- Right half of the body of a 3 kg hand-launched motor glider; glued to its left half at y = 0. Datum: nose tip, x aft, z up from the ground.
- Holds a battery 144 x 48 x 35 mm from x = 34 and a down-looking camera 118 x 62 x 36 mm at x = 335, over a 60 x 1.5 mm window at z = 6.
- Hatch: x = 34 to 270.
- Wing: flat underside at z = 198, x = 300 to 514, but only to x = 496 within 38.5 mm of the centre plane, where a notch clears the motor's pylon; bands press 39 N on it near its rear edge, out to y = 57. Their 6 mm dowels cross at (309, 166) and (506, 168).
- Motor plate 58 x 50 x 4 mm at x = 548, z = 208; 20 N thrust. The motor needs cooling air.
- Tail boom: 20 mm, z = 38, aft from x = 430.
- 3 mm shelves at z = 30, 108 and 164; formers at x = 446 and 544.
- Lands on its belly on grass. 3,000 a year.

The body has to cushion a belly landing and hold a dozen fittings in line, so I mould it in EPO foam with walls mostly 13 to 18 mm thick. Parting it on the centre plane leaves the beds for shelves, formers and boom open to the core, and they clamp their pieces when the halves close.

The pod is widest, 71 mm a side, at x = 230, and tapers to 15 mm at x = 750. That leaves about 5 mm of foam round the boom. The belly is cut flat at z = 0, with the window recessed 6 mm above the ground.

The upper body is too narrow to support the wing out at y = 57. A shoulder grows from it there, 42 mm deep near the body and 16 mm at its end, with its rear face leaning 28° to clear the bands. A 19 x 8 mm slot in the cheek lets in air, which leaves under the motor. Six tapered sockets align the other half.

The part in build123d (millimetres):

```python
"""Right pod shell."""

import math
from bisect import bisect
from functools import cache
from itertools import accumulate
from build123d import *

GLUE = 0.1  # room for glue round what is bedded in foam
PLY = 3
SKIN = 1.5  # wall of the plastic guards between the wing and its bands
POD_ROWS = [
    (0, 4, 48, 56, 52, 2.0, 2.0, 0.0),
    (4, 15, 35, 71, 52, 2.0, 2.1, 0.0),
    (16, 28, 22, 90, 52, 2.0, 2.4, 0.0),
    (45, 44, 10, 118, 53, 2.1, 2.8, 0.0),
    (90, 58, 3, 146, 55, 2.2, 3.2, 0.0),
    (160, 68, -1, 174, 58, 2.3, 3.6, 0.04),
    (230, 71, -2, 192, 60, 2.6, 3.8, 0.18),
    (300, 70, -2, 205, 58, 4.6, 3.8, 0.38),
    (380, 64, -2, 214, 56, 5.6, 3.7, 0.34),
    (460, 55, -1, 214, 54, 5.6, 3.4, 0.26),
    (515, 48, 4, 196, 50, 4.0, 3.2, 0.24),
    (546, 43, 8, 156, 46, 2.8, 3.0, 0.22),
    (567, 39, 10, 102, 42, 2.3, 2.8, 0.14),
    (585, 36, 12, 66, 39, 2.3, 2.7, 0.05),
    (608, 33, 14, 57, 38, 2.4, 2.5, 0.0),
    (690, 22, 19, 55, 38, 2.2, 2.2, 0.0),
    (750, 15, 23, 53, 38, 2.0, 2.0, 0.0),
]
POD_SECTIONS = 56
FIREWALL_X = 548
PYLON_ROWS = [
    (470, 26, 140, 203, 180, 3.0, 2.6, 0),
    (496, 34, 138, 212, 186, 3.4, 2.8, 0),
    (510, 37, 144, 224, 192, 3.4, 3.0, 0),
    (530, 36, 158, 230, 199, 3.2, 3.2, 0),
    (FIREWALL_X, 33, 178, 234, 206, 3.0, 3.4, 0),
]
BAY_ROWS = [  # the room inside, behind walls of 13 to 18 mm
    (30, 26, 29, 80, 54, 3.6, 4.4, 0.0),
    (45, 32, 24, 98, 54, 2.4, 3.4, 0.0),
    (90, 44, 18, 128, 55, 2.3, 3.6, 0.0),
    (160, 53, 16, 156, 58, 2.4, 3.8, 0.04),
    (230, 56, 15, 174, 60, 2.8, 4.0, 0.20),
    (300, 55, 15, 183, 58, 5.0, 4.0, 0.46),
    (380, 49, 15, 184, 56, 6.0, 3.8, 0.42),
    (460, 41, 16, 184, 54, 6.0, 3.6, 0.34),
    (515, 33, 20, 172, 52, 4.0, 3.2, 0.30),
    (534, 24, 24, 136, 50, 3.0, 3.0, 0.20),
]
WING_OPENING = (320, 480, 22)  # from x, to x, half width
INLET = (73, 47, 19, 8)  # cooling air in each cheek of the nose: x, z, length, height
OUTLET = [(515, 150), (556, 150), (556, 191), (540, 191), (515, 170)]  # under the motor, for its wires and the air
OUTLET_HALF = 7
POD_PEGS = [(14, 54), (130, 9), (270, 7.5), (400, 7.5), (287, 192), (551, 90)]
PEG_D, PEG_H = 8, 4
HATCH_LIP, HATCH_CHIN, SILL_FRONT, SILL_REAR = (34, 111), (50, 101), (72, 99), (242, 125)
HATCH_CORNER, HATCH_KNEE, HATCH_TOP = (260, 134), (267, 153), (270, 212)
HATCH_GAP = 0.5
LUG = (190, 24, 40, 10, 9)
TONGUE, TONGUE_PAD = (-41, 12, 24), -23  # along the sill from its front: from, to, width; where the pad that carries it starts
KEEPER = (270.5, 22, 180, 198)  # front face, width, bottom, top
KEEPER_WINDOW = (184.5, 194.2, 10)  # bottom, top, width: it takes the bolt 3 mm to either side
TRAY_Z, TRAY_EDGE = 30, [(33, 27), (90, 44), (160, 54), (320, 54), (394, 50)]
DECK_Z, DECK_EDGE = 108, [(252, 54), (380, 52), (498, 39)]
BRIDGE_Z, BRIDGE_EDGE = 164, [(400, 32), (458, 31)]  # across the saddle's opening: it holds the sockets of wing and motor where fingers reach them
FORMERS = [(446, 46, 11, 70), (544, 31, 17, 64)]  # x, half width, bottom, top
CHEEK_Y = 21
CHEEK = [(492, 156), (518, 156), (FIREWALL_X, 188), (FIREWALL_X, 221), (530, 218), (492, 178)]
DOWEL_PLATE_Y, DOWEL_PLATE_D = 29, 26
BOOM_Z = 38
BOOM_D = 20
BOOM_PIN_D, BOOM_PIN_L = 3, 64  # a cross pin behind each former is its stop; the rear one lies in both shells and sets the tail square to the wing
BOOM_PINS = [x + PLY + BOOM_PIN_D / 2 for x, *_ in FORMERS]
DOWELS, DOWEL_D = [(309, 166), (506, 168)], 6
ANCHOR_Y = 42
ANCHOR_FLANGE = 16
WING_AT = (300, 0, 198)
NOTCH = (196, 38.5, 214, 62, 112)  # round the pylon and the bands: front, half width, step, its half width, where it runs out
GUARD_HALF = 57
SHOULDER_ROWS = [(28, 70, 42), (GUARD_HALF, 36, 16)]  # of the saddle, under the rear bands: y, length, depth
SHOULDER_RAKE = 28  # its rear face leans with the bands
MOTOR_Z = 208
PAYLOAD_X = 335
LENS_PORT_D, WINDOW_D, WINDOW_T, WINDOW_Z = 52, 60, 1.5, 6  # in the belly; the window lies deep enough to clear the ground
RIGHT = (0, 1, 0)
SILL_ANGLE = math.degrees(math.atan2(SILL_REAR[1] - SILL_FRONT[1], SILL_REAR[0] - SILL_FRONT[0]))
SILL = Location((SILL_FRONT[0], 0, SILL_FRONT[1]), (0, -SILL_ANGLE, 0))


def resample(rows, count):
    """Rows at even steps, on curves that pass through the given ones without overshoot."""
    steps = [math.hypot(b[0] - a[0], max(abs(v - u) for u, v in zip(a[1:5], b[1:5]))) for a, b in zip(rows, rows[1:])]
    rates = [[(v - u) / h for u, v in zip(a, b)] for a, b, h in zip(rows, rows[1:], steps)]
    slopes = [rates[0], *([2 * p * q / (p + q) if p * q > 0 else 0 for p, q in zip(a, b)] for a, b in zip(rates, rates[1:])), rates[-1]]
    out = []
    for i in range(count):
        s, k = i * sum(steps) / (count - 1), 0
        while k < len(steps) - 1 and s > steps[k]:
            s, k = s - steps[k], k + 1
        t, h = s / steps[k], steps[k]
        out.append([(1 + 2 * t) * (1 - t) ** 2 * a + t * (1 - t) ** 2 * h * p + t * t * (3 - 2 * t) * b + t * t * (t - 1) * h * q for a, b, p, q in zip(rows[k], rows[k + 1], slopes[k], slopes[k + 1])])
    return out


def pear(row, whole):
    """A pear-shaped section across X, whole or its right half."""
    x, half, low, high, widest, above, below, neck = row
    fine = []
    for k in range(401):
        turn = math.pi * (k / 400 - 0.5)
        power, rise = (2 / above, high - widest) if turn > 0 else (2 / below, low - widest)
        up, out = abs(math.sin(turn)) ** power, math.cos(turn) ** power if 0 < k < 400 else 0
        s = min(up / 0.8, 1) * (turn > 0)
        fine.append(Vector(x, half * out * (1 - neck * s * s * (3 - 2 * s)), widest + rise * up))
    run = [0, *accumulate((b - a).length for a, b in zip(fine, fine[1:]))]
    spots = [(bisect(run, s := run[-1] * k / 16) - 1, s) for k in range(1, 16)]
    points = [fine[0], *(fine[i] + (fine[i + 1] - fine[i]) * ((s - run[i]) / (run[i + 1] - run[i])) for i, s in spots), fine[-1]]
    flank = Edge.make_spline(points, [Vector(0, way * run[-1] / 16, 0) for way in (1, -1)], parameters=list(range(17)), scale=False)
    return Face(Wire([flank, flank.mirror(Plane.XZ) if whole else Edge.make_line(points[-1], points[0])]))


def pear_body(rows, count, whole=False):
    with BuildPart() as body:
        loft([pear(row, whole) for row in resample(rows, count)])
    return body.part


def both_sides(edge):
    """An outline from its right half."""
    return [(x, -y) for x, y in edge if y] + edge[::-1]


def outline(points, corner=0):
    """A sketch through points, with round corners."""
    with BuildSketch() as sketch:
        turn = sum(a[0] * b[1] - b[0] * a[1] for a, b in zip(points, [*points[1:], points[0]]))
        Polygon(*(points if turn > 0 else points[::-1]), align=None)
        if corner:
            fillet(sketch.vertices(), corner)
    return sketch.sketch


def grown(sketch):
    """A sketch with room for glue all round."""
    with BuildSketch() as bed:
        add(sketch)
        offset(amount=GLUE)
    return bed.sketch


def side_prism(sketch, y0, y1):
    """A side view, extruded from y0 to y1."""
    with BuildPart() as prism:
        extrude(Plane.XZ.offset(-y0) * sketch, y1 - y0, dir=RIGHT)
    return prism.part


def plan_prism(sketch, z0, z1):
    """A plan, extruded from z0 to z1."""
    with BuildPart() as prism:
        extrude(Plane.XY.offset(z0) * sketch, z1 - z0, dir=(0, 0, 1))
    return prism.part


def block(x0, x1, y0, y1, z0, z1):
    return Solid.make_box(x1 - x0, y1 - y0, z1 - z0, Plane((x0, y0, z0)))


def rod(start, end, d):
    way = Vector(end) - Vector(start)
    return Solid.make_cylinder(d / 2, way.length, Plane(start, z_dir=way))


def pegs(places, socket=False):
    """Tapered pegs of a left shell, or their sockets in the right one."""
    more = GLUE * socket
    return [Solid.make_cone(PEG_D / 2 + more, PEG_D / 2 - 0.7 + more, PEG_H + 2 * more, Plane((x, 0, z), z_dir=RIGHT)) for x, z in places]


def hatch_profile(gap=0):
    """The hatch in side view; with a gap at its front and rear, the opening for it."""
    lip, beyond = (HATCH_LIP[0] - gap, HATCH_LIP[1]), (HATCH_LIP[0] - gap - 12, HATCH_LIP[1] + 11)
    knee, top = (HATCH_KNEE[0] + gap, HATCH_KNEE[1]), (HATCH_TOP[0] + gap, HATCH_TOP[1])
    with BuildSketch() as profile:
        with BuildLine():
            Polyline(knee, top, (top[0], 240), (beyond[0], 240), beyond, lip)
            ThreePointArc(lip, (HATCH_CHIN[0] - gap, HATCH_CHIN[1]), SILL_FRONT)
            Line(SILL_FRONT, SILL_REAR)
            ThreePointArc(SILL_REAR, (HATCH_CORNER[0] + gap, HATCH_CORNER[1]), knee)
        make_face()
    return profile.sketch


def pylon_plan(gap):
    """The pylon's footprint in the wing's centre notch."""
    with BuildSketch() as plan:
        with Locations((NOTCH[0] + gap + 40, 0)):
            RectangleRounded(80, 2 * (NOTCH[1] - gap), 16 - gap)
    return plan.sketch


def saddle():
    """All that the wing and its guards take from the pod's back."""
    front = [(-SKIN - 0.5, 60), (-SKIN - 0.5, 6), (3, 1.5), (10, 0), (NOTCH[2] + 3, 0), (NOTCH[2] + 3, 60)]
    with BuildPart() as room:
        add(side_prism(outline(front), -80, 80))
        add(plan_prism(pylon_plan(SKIN + 0.5), -1, 61), mode=Mode.SUBTRACT)
    return Location(WING_AT) * room.part


def shoulder():
    """The saddle's right shoulder, which carries the wing where the rear bands press on it."""
    step = NOTCH[2]
    with BuildPart() as corbel:
        for y, length, depth in SHOULDER_ROWS:
            heel = (step - depth * math.tan(math.radians(SHOULDER_RAKE)), -depth)
            with BuildSketch(Plane.XZ.offset(-y)):
                with BuildLine():
                    Polyline(heel, (step, 0), (step - length, 0))
                    TangentArc(heel, (step - length, 0), tangent=(-1, 0))
                make_face()
        loft()
    return Location(WING_AT) * corbel.part


@cache
def pod_outside():
    """The right half of the pod, with all that the mould's cavity forms."""
    with BuildPart() as pod:
        add(pear_body(POD_ROWS, POD_SECTIONS))
        add(pear_body(PYLON_ROWS, 10))
        add(shoulder())
        add([saddle(), block(-10, 600, -10, 90, -10, 0), side_prism(hatch_profile(HATCH_GAP), -10, 90)], mode=Mode.SUBTRACT)
        for x, z in DOWELS:
            add(Solid.make_cone(13, ANCHOR_FLANGE / 2 + 1.5, ANCHOR_Y - 28, Plane((x, 28, z), z_dir=RIGHT)))
            add([rod((x, ANCHOR_Y, z), (x, 80, z), ANCHOR_FLANGE + 1), rod((x, -1, z), (x, 60, z), DOWEL_D + 2 * GLUE)], mode=Mode.SUBTRACT)
        with BuildSketch(Plane.XZ.offset(-20)):
            with Locations(INLET[:2]):
                SlotOverall(*INLET[2:], rotation=8)
        extrude(amount=50, dir=RIGHT, mode=Mode.SUBTRACT)
    return pod.part


def former_outline(half, low, high, more=0):
    half, low, high = half + more, low - more, high + more
    return outline([(-half + 24, low), (half - 24, low), (half, low + 19), (half, high), (-half, high), (-half, low + 19)], 4)


@cache
def pod_hollows():
    """All that the mould's core forms in the right half: the bay, the lens port, and the beds of frames, boom, keeper and hatch."""
    with BuildPart() as hollows:
        add(pear_body(BAY_ROWS, 24))
        x0, x1, half = WING_OPENING
        add(plan_prism(outline([(x0, -half), (x1, -half), (x1, half), (x0, half)], 10), 160, 203))
        add(rod((500, 0, BOOM_Z), (760, 0, BOOM_Z), BOOM_D + 2 * GLUE))
        add(rod((BOOM_PINS[1], 0, BOOM_Z), (BOOM_PINS[1], BOOM_PIN_L / 2 + GLUE, BOOM_Z), BOOM_PIN_D + 2 * GLUE))
        add(rod((PAYLOAD_X, 0, -5), (PAYLOAD_X, 0, TRAY_Z - 5), LENS_PORT_D))
        add(rod((PAYLOAD_X, 0, WINDOW_Z - GLUE), (PAYLOAD_X, 0, WINDOW_Z + WINDOW_T + GLUE), WINDOW_D + 2 * GLUE))
        for z, edge in ((TRAY_Z, TRAY_EDGE), (DECK_Z, DECK_EDGE), (BRIDGE_Z, BRIDGE_EDGE)):
            add(plan_prism(grown(outline(both_sides(edge), 5)), z - GLUE, z + PLY + GLUE))
        for x, *sizes in FORMERS:
            extrude(Plane.YZ.offset(x - GLUE) * former_outline(*sizes, GLUE), PLY + 2 * GLUE, dir=(1, 0, 0))
        add(side_prism(grown(outline(CHEEK)), 0, CHEEK_Y + PLY))
        add(side_prism(outline(OUTLET, 3), 0, OUTLET_HALF))
        with BuildSketch(Plane.YZ.offset(FIREWALL_X - 2.5)):  # behind the tee nuts
            with Locations((0, MOTOR_Z)):
                RectangleRounded(41, 41, 5)
        extrude(amount=5)
        add(rod((DOWELS[0][0], 0, DOWELS[0][1]), (DOWELS[0][0], DOWEL_PLATE_Y + PLY, DOWELS[0][1]), DOWEL_PLATE_D + 2 * GLUE))
        x, width, low, high = KEEPER
        add(block(x - 3, x + PLY, 0, width / 2 + GLUE, low - 12, high + 6))
        add(block(x, x + 8, 0, KEEPER_WINDOW[2] / 2, low - 12, KEEPER_WINDOW[1] + 1))
        add(SILL * block(TONGUE[0] - 1, TONGUE[1], 0, TONGUE[2] / 2 + 0.2, -PLY - 0.3, 0))
        add(SILL * block(TONGUE_PAD - 1, TONGUE[1], 0, TONGUE[2] / 2 + 0.2, -1, 10))
        add(SILL * block(LUG[0] - SILL_FRONT[0] - 1, LUG[0] - SILL_FRONT[0] + LUG[1] + 1, 0, LUG[2] + LUG[3] + 0.2, -LUG[4] - 0.5, 1))
        add(block(0, 800, -80, 0, -10, 260), mode=Mode.SUBTRACT)
    return hollows.part


@cache
def pod_shell():
    with BuildPart() as shell:
        add(pod_outside())
        add(pod_hollows(), mode=Mode.SUBTRACT)
    return shell.part


with BuildPart() as shell:
    add(pod_shell())
    add(pegs(POD_PEGS, socket=True), mode=Mode.SUBTRACT)

result = shell.part
```
